- Turns on the side of a sun tracker's head and carries instruments and a linkage arm. One pattern for left and right; 600 a year.
- Datum: its axis and the drive hub's end face, 8 mm outside the head's wall; s toward the sun, h up, mm.
- Hub: pilot Ø23.97, 3 high; six M5 on Ø36, first on s; a 4 mm dowel on the same circle, at 270°, standing 4 out; an M6 shaft screw in the middle.
- Round the hub, a fixed ring of Ø101 stands 7 out of the wall. Rain must not reach its seal.
- On the drive side only, a 6 mm stop pin at (0, 37.4) reaches into the ring.
- Outside: a sealed cap of Ø58 over the hub's screws; instrument feet with M5 at (±38, ±20), but away from the drive only at s = −38; and a 20 mm square arm along h = 41, with M5 at s = ±19 through 6.96 mm sleeves.
- Torque: 21 N·m from the arm, 54 N·m against the pin; outdoors.

The flange works as a mounting face outside and a rain hood inside. It is turned from a slug of 6061, so pilot, recess and rim run true; all the holes then follow in one set-up.

A recess of 103 mm fits over the fixed ring with 1 mm to spare all round. Its rim reaches back to 2 mm from the wall, so water drips off outside the seal.

At 120 mm diameter the flange backs the arm well past both its screws. The web is 9 mm thick, enough thread for M5 straight in the aluminium. At the arm's screws a 7 mm counterbore, 2.5 mm deep, takes the sleeves, which then locate the arm; 6.5 mm of thread stays below.

The dowel hole fixes the flange's angle on the hub. As the outer hole pattern is symmetrical, the same piece serves both sides. But away from the drive the pin's hole and the two M5 holes at s = +38 have nothing to hold, and all three lead through the web into the recess; left open, they would let rain reach the seal there. So before that flange is fitted, a 6 x 8 dowel is pressed into the pin's hole, and an M5 x 8 set screw with thread sealant goes into each of the other two. All three lie flush with the outer face, so that the arm seats over the dowel, and end 1 mm short of the recess, clear of the fixed ring.

The part in CadQuery (millimetres):

```python
"""Side flange. Cupped over the fixed ring, so that it sheds rain from the seal.

x lies along s and y is h; z runs inward from the head's wall, so the hub's end face is at z = -8.
Away from the drive, a dowel plugs the stop pin's hole, and set screws plug the two foot holes at s = +38.
"""

from math import cos, radians, sin
import cadquery as cq

CLEAR = {2: 2.2, 3: 3.4, 4: 4.5, 5: 5.5, 6: 6.6, 8: 9, 10: 11}
LEAD_IN = 0.5
DOWEL_PRESS = 0.02
OUTPUT_PCD = 36
PILOT_D = 24
PILOT_DEEP = 3.2
HUB_T = 8
HUB_DOWEL_D = 4
STOP_R = 37.4
STOP_D = 6
FLANGE_D, FLANGE_T, FLANGE_WEB, FLANGE_RECESS_D = 120, 15, 9, 103
FOOT_S, FOOT_PITCH, ARM_SCREW_S = 38, 40, 19
ARM_UP = 41
ARM_SLEEVE_HOLE = 7
ARM_SLEEVE_IN = 2.5


def polar(r, angle):
    return r * cos(radians(angle)), r * sin(radians(angle))


def circle_of(pcd, count, start=0):
    return [polar(pcd / 2, start + 360 * k / count) for k in range(count)]


OUTPUT_SCREWS = circle_of(OUTPUT_PCD, 6)
FLANGE_DOWEL = polar(OUTPUT_PCD / 2, 270)
FLANGE_FOOT_SCREWS = [(s, y * FOOT_PITCH / 2) for s in (-FOOT_S, FOOT_S) for y in (-1, 1)]
FLANGE_ARM_SCREWS = [(s, ARM_UP) for s in (-ARM_SCREW_S, ARM_SCREW_S)]

face, back = -HUB_T - FLANGE_WEB, FLANGE_T - HUB_T - FLANGE_WEB
outside = cq.Workplane("XY", origin=(0, 0, face))
web = cq.Workplane("XY", origin=(0, 0, -HUB_T))

# Cupped disc with the hub's pilot
flange = (
    outside.circle(FLANGE_D / 2).extrude(FLANGE_T)
    .copyWorkplane(web).circle(FLANGE_RECESS_D / 2).cutBlind(back + HUB_T)
    .faces(">Z or <Z").edges().chamfer(LEAD_IN)
    .copyWorkplane(web).pushPoints([(0, 0)]).cboreHole(CLEAR[6], PILOT_D, PILOT_DEEP)
)
pilot_rim = cq.selectors.BoxSelector(
    (-PILOT_D, -PILOT_D, -HUB_T - 0.1), (PILOT_D, PILOT_D, -HUB_T + 0.1), boundingbox=True
)
flange = flange.edges(pilot_rim).chamfer(LEAD_IN)

# Holes through the web
flange = (
    flange
    .copyWorkplane(web).pushPoints(OUTPUT_SCREWS).hole(CLEAR[5])
    .copyWorkplane(web).pushPoints(FLANGE_FOOT_SCREWS + FLANGE_ARM_SCREWS).hole(5)
    .copyWorkplane(outside).pushPoints(FLANGE_ARM_SCREWS).circle(ARM_SLEEVE_HOLE / 2).cutBlind(ARM_SLEEVE_IN)
    .copyWorkplane(web).pushPoints([FLANGE_DOWEL]).hole(HUB_DOWEL_D + 0.03)
    .copyWorkplane(web).pushPoints([(0, STOP_R)]).hole(STOP_D - DOWEL_PRESS)
)

result = flange
```
